Propeller guards on a small aircraft hang on thin spokes, and this tab joins a guard post to the flat pad at the spokes' ends. The post is an upright 6061 tube, 12 mm across with a 1 mm wall; the pad is 3 mm thick, lies flat on one face of the tab, and takes an M6 bolt 23 mm from the post's axis, with a nut 11.5 mm across its corners on the other face. A nudge against a wall puts up to 100 N on one tab, in any direction. A year's aircraft use 120 tabs.

Stress hardly matters here. If the 100 N acts up or down at the bolt, it is 17 mm from the post's face, and a plate 24 mm wide and 5 mm thick sees 17 MPa. What matters is a sound weld to a 1 mm wall and a piece that is quick to place 120 times a year.

So the end has a half-round notch of 6.05 mm radius that fits round the post. It centres the tab on the post at the right distance without measuring, and the weld runs along half the tube's girth. The tab can still swing round the post and slide along it, so a jig holds it for tacking, with a pin in the bolt hole and a rest at the right height. At 5 mm thick, the tab spreads the weld over some height of the thin tube.

The bolt hole is 6.6 mm, with 6.7 mm of metal beyond it at the free end. That end is rounded off at 8 mm. The laser cuts it flat, with nothing to bend or drill.

The model, in CadQuery:

```python
"""Post ear."""

import cadquery as cq

GUARD_R = 550
BAND_T = 3
POST_D = 12
PAD_BOLT = 518
EAR_W = 24
LUG_T = 5
POST_R = GUARD_R - BAND_T - POST_D / 2


def post_ear_flat(thickness):
    """Its origin is the pad's bolt; its notch lies round the post."""
    reach = POST_R - PAD_BOLT
    return (
        cq.Workplane("XY")
        .moveTo((reach - 10) / 2, 0)
        .rect(reach + 10, EAR_W)
        .extrude(thickness)
        .edges("|Z and <X")
        .fillet(8)
        .edges("|Z and >X")
        .fillet(2)
        .faces(">Z")
        .workplane(origin=(0, 0, 0))
        .hole(2 * 3.3)
        .pushPoints([(reach, 0)])
        .hole(POST_D + 2 * 0.05)
    )


result = post_ear_flat(LUG_T)
```
